This beam carries an exoskeleton's two pelvis arms and drops into two dock clamps. Datum: middle of its rear face; x forward, y sideways, z up. The arms, 55 high, fill x 22.4 to 37.9 at z 0 and slide 10 inward, 45 outward. Behind each sits a nut (x from 5, y 16 to 40, z −14 to 18) on an M8 × 160 screw entering from the end at x 13, z 8, with a collar nut. A front plate at x 38 takes M6 at y ±60, ±96, ±116, z ±34, and M5 at y ±20, ±78, z −34; a rear case takes M4 at y ±75, z −24 and 28. Clamps, 36 wide at y ±150, have slots from x 11.8 to 38 with floors at z −58 and root radii of 5.5, rear cheeks up to z −32 and 7.8 mm spindle tips at z −10. Each arm twists with 227 N m. Yearly: 80.

The beam is a guide, a screw housing and a docking piece at once. Its pockets end blind and its feet are stepped, so at 80 a year I mill it from 6061 and hard anodise it for the sliding arms.

It is 344 wide and 38 deep. A channel 55.2 high and 15.7 deep leaves the arms 0.1 mm of play on each side. An arm's 227 N m acts on the channel's floor and front plate as about 4 kN over 55 mm, so the M6 threads go 17 mm deep into the rims.

Behind the channel are rooms for the nuts' full travel, leaving a 4 mm rear wall. End walls 12 mm thick hold the width screws.

Outside y ±131.5 and below z −32 the rear is cut back 12 mm, leaving feet 26 thick for the slots; the step rests on the rear cheeks. The shoulders there are flared 5 mm at the bottom to find the clamps. Holes of 9 mm receive the spindle tips.

The model, in CadQuery:

```python
"""Back beam."""

import cadquery as cq

WIDTH_RANGE = (-10, 45)
DOCK_Y = 150
DOCK_Z = 917
SLEEVE_H = 50
CLAMP_W, CLAMP_Z = 36, DOCK_Z + SLEEVE_H / 2
CLAMP_FLOOR = 18
CLAMP_ROOT = 5.5
SPINDLE_Z = 1008
NOSE_TIP = 8
PELVIS_Z = 1018
BEAM_T, BEAM_HALF, BEAM_TOP, BEAM_LOW, BEAM_STEP = 38, 172, 40, -41, -32
BEAM_FOOT, BEAM_FOOT_T, BEAM_FOOT_Y = CLAMP_Z + CLAMP_FLOOR + CLAMP_ROOT + 0.5 - PELVIS_Z, 26, 118
BEAM_FLUTES, BEAM_FLUTE = [(s * 101, s * 122, z) for s in (-1, 1) for z in (-8, 2)], (3.4, 1)  # in the rear face: ends and height; width and depth
BEAM_SHOULDER = DOCK_Y - CLAMP_W / 2 - 0.5  # finds the beam's place between the clamps
BAR_H = 55
BAR_T = 16
BAR_PLAY = 0.1
BAR_X = BEAM_T - BAR_PLAY - BAR_T / 2
BAR_SKIM = 0.5
BAR_BACK = BAR_X - BAR_T / 2 + BAR_SKIM
NUT_L, NUT_Z, NUT_BACK, NUT_Y, NUT_R = 24, (-14, 18), 5, 28, 6
WIDTH_SCREW = (13, 8)
BEAM_END = 12
KEEPER_SCREWS = [(s * y, z) for s in (-1, 1) for y in (60, 96, 116) for z in (-34, 34)]
STRAP_BAR_SCREWS = [(y, -34) for y in (-78, -20, 20, 78)]
CASE_SCREWS = [(u, v) for u in (-75, 75) for v in (-24, 28)]


def ahead(x):
    """Looks along +X; its points are (y, z)."""
    return cq.Workplane("YZ", origin=(x, 0, 0))


def aside(y):
    """Looks along -Y; its points are (x, z)."""
    return cq.Workplane("XZ", origin=(0, y, 0))


def holes(plane, points, d, depth):
    """Cylinders to cut; a negative depth runs against the plane's normal."""
    return plane.pushPoints(points).circle(d / 2).extrude(depth)


def slab(plane, u, v, radius, amount):
    """A rounded rectangle between two limits on each of the plane's axes, extruded."""
    return (
        plane.center(sum(u) / 2, sum(v) / 2)
        .rect(abs(u[1] - u[0]), abs(v[1] - v[0]))
        .extrude(amount)
        .edges("|X")
        .fillet(radius)
    )


def span(size, middle=0):
    return middle - size / 2, middle + size / 2


floor, (screw_x, screw_z), wall = BAR_BACK - BAR_PLAY, WIDTH_SCREW, BEAM_HALF - BEAM_END

beam = slab(ahead(0), span(2 * BEAM_HALF), (BEAM_FOOT, BEAM_TOP), 3, BEAM_T)
beam = beam.cut(slab(ahead(0), span(2 * BEAM_FOOT_Y), (BEAM_FOOT - 20, BEAM_LOW), 10, BEAM_T))

for s in (-1, 1):  # two feet that drop into the dock clamps, each with a flared shoulder on its inner side
    edge = [(BEAM_SHOULDER - 5, BEAM_FOOT), (BEAM_HALF, BEAM_FOOT), (BEAM_HALF, BEAM_STEP), (BEAM_SHOULDER, BEAM_STEP), (BEAM_SHOULDER, BEAM_FOOT + 8)]
    beam = beam.cut(ahead(0).polyline([(s * y, z) for y, z in edge]).close().extrude(BEAM_T - BEAM_FOOT_T))
    beam = beam.cut(slab(ahead(0), (s * BEAM_SHOULDER, s * (BEAM_SHOULDER + 12)), span(14, BEAM_STEP), 5.5, BEAM_T - BEAM_FOOT_T))

beam = beam.cut(ahead(floor).rect(2 * BEAM_HALF, BAR_H + 2 * BAR_PLAY).extrude(BEAM_T - floor))

for s in (-1, 1):  # room for each width nut, its screw and the screw's collar nut
    nut_y = (s * (NUT_Y - NUT_L / 2 + WIDTH_RANGE[0]), s * (NUT_Y + NUT_L / 2 + WIDTH_RANGE[1]))
    beam = beam.cut(slab(ahead(NUT_BACK - 1), nut_y, (NUT_Z[0] - 1, NUT_Z[1] + 1), NUT_R - 0.5, BEAM_T))
    beam = beam.cut(slab(ahead(NUT_BACK + 2), (s * NUT_Y, s * wall), span(11, screw_z), 5.2, BEAM_T))
    beam = beam.cut(slab(ahead(NUT_BACK - 1), (s * (wall - 24), s * wall), span(30, screw_z + 3), 5.2, BEAM_T))
    beam = beam.cut(holes(aside(s * BEAM_HALF), [(screw_x, screw_z)], 8.2, s * (BEAM_END + 2)))

for *ends, z in BEAM_FLUTES:
    length = abs(ends[1] - ends[0]) + BEAM_FLUTE[0]
    beam = beam.cut(ahead(0).center(sum(ends) / 2, z).slot2D(length, BEAM_FLUTE[0]).extrude(BEAM_FLUTE[1]))

beam = beam.cut(holes(ahead(BEAM_T), KEEPER_SCREWS, 6, -17))
beam = beam.cut(holes(ahead(BEAM_T), STRAP_BAR_SCREWS, 5, -18))
beam = beam.cut(holes(ahead(0), CASE_SCREWS, 4, 12))
beam = beam.cut(holes(ahead(0), [(s * DOCK_Y, SPINDLE_Z - PELVIS_Z) for s in (-1, 1)], NOSE_TIP + 1, 9))

result = beam
```
